- Carries a lamp's curved arm on its pivot and lets the wires pass from one to the other.
- Distances are from the pivot axis. The pivot's neck ends at 40 mm, with a Ø12 socket 15.5 mm deep, chamfered 0.6 mm at its mouth, and a Ø16.5 end face. The arm's centre line crosses squarely at 56 mm.
- The arm is a steel tube, Ø16 × 1.5 mm, with a Ø7.5 cord hole facing the neck.
- An M5 cone-point screw in the neck, 6 mm from its mouth and on the lamp's back, must lock the part against 5 N·m of twist.
- Bending in the plane of the arm: 13 N·m.
- A nylon liner, Ø6.9 × 25 mm under a 1 mm flange, enters from the neck's end. It must cover the edge of the arm's hole.
- The loom may not be twisted in assembly.
- Quantity: 3,000 a year, indoors.

The loom rules out a screwed neck, so this is a plain nose that slides in. I turn it from S355 bar, which welds well to the arm.

The nose is Ø11.95 × 14 mm with a 7 mm bore: 13 N·m / 148 mm³ = 88 MPa. A 0.4 mm fillet eases its root. The conical seat for the screw is 6 mm from the shoulder. It is on the back, at the neutral axis of the main bending, and is drilled after welding so that heat cannot shift it.

The collar is Ø15 × 12 mm. A Ø16 ball mill cuts a saddle into it, whose crown is 8 mm from the shoulder. The collar's sides then reach 4 mm down the tube and give the weld a long seam. From the nose's tip the liner reaches 11 mm past the shoulder, 1.5 mm beyond the arm's inner wall at the crown. At the tube's sides the hole's edge dips to 10.7 mm, so there the liner covers it by only 0.3 mm, and its flange has more play than that in the socket. As drawn, the liner can slide back and bare the edge. It must be 26 mm long instead of 25 mm: it then covers the edge by 1.3 mm and still leaves the loom 10.5 mm to turn in.

The model, in CadQuery:

```python
"""Stub. z = 0 is the shoulder, 40 mm from the pivot axis; z points to the pivot and y to the lamp's back."""

import cadquery as cq

ARM_D = 16
ARM_OFFSET = 56
CORD_BORE = 7
NOSE_D = 12
NOSE_PLAY = 0.05
NOSE_ROOT = 0.4
CHAMFER = 0.6
LOCK_AT, LOCK_PILOT = 6, 1.5  # the screw's seat faces the lamp's back, this far from the shoulder; its pilot hole
NECK_LOCK = dict(d=5, pitch=0.8, length=6, seat=5)  # ISO 4027 M5x6
STUB = dict(nose_d=NOSE_D - NOSE_PLAY, nose_l=14, collar_d=15, collar_l=12)
NECK_L = 40


def fitting(nose_d, nose_l, collar_d, collar_l):
    """A bored fitting: nose above z = 0, collar below."""
    return (
        cq.Workplane("XY")
        .circle(collar_d / 2)
        .extrude(-collar_l)
        .union(cq.Workplane("XY").circle(nose_d / 2).extrude(nose_l))
        .faces(">Z")
        .workplane()
        .hole(CORD_BORE)
        .faces(">Z")
        .edges()
        .chamfer(CHAMFER)
    )


def lock_seat(sizes):
    """The plane on the back of a fitting's nose where its set screw enters."""
    return cq.Workplane("ZX", origin=(0, sizes["nose_d"] / 2, LOCK_AT))


def locked_fitting(sizes, lock):
    return (
        fitting(**sizes)
        .faces("|Z")
        .faces(">Z[1]")
        .edges(cq.selectors.RadiusNthSelector(0))
        .fillet(NOSE_ROOT)
        .copyWorkplane(lock_seat(sizes))
        .cskHole(LOCK_PILOT, lock["seat"], 90, depth=sizes["nose_d"] / 4)
    )


# saddle for the arm
saddle = (
    cq.Workplane("YZ", origin=(0, 0, NECK_L - ARM_OFFSET))
    .circle(ARM_D / 2)
    .extrude(ARM_D, both=True)
)

result = locked_fitting(STUB, NECK_LOCK).cut(saddle)
```
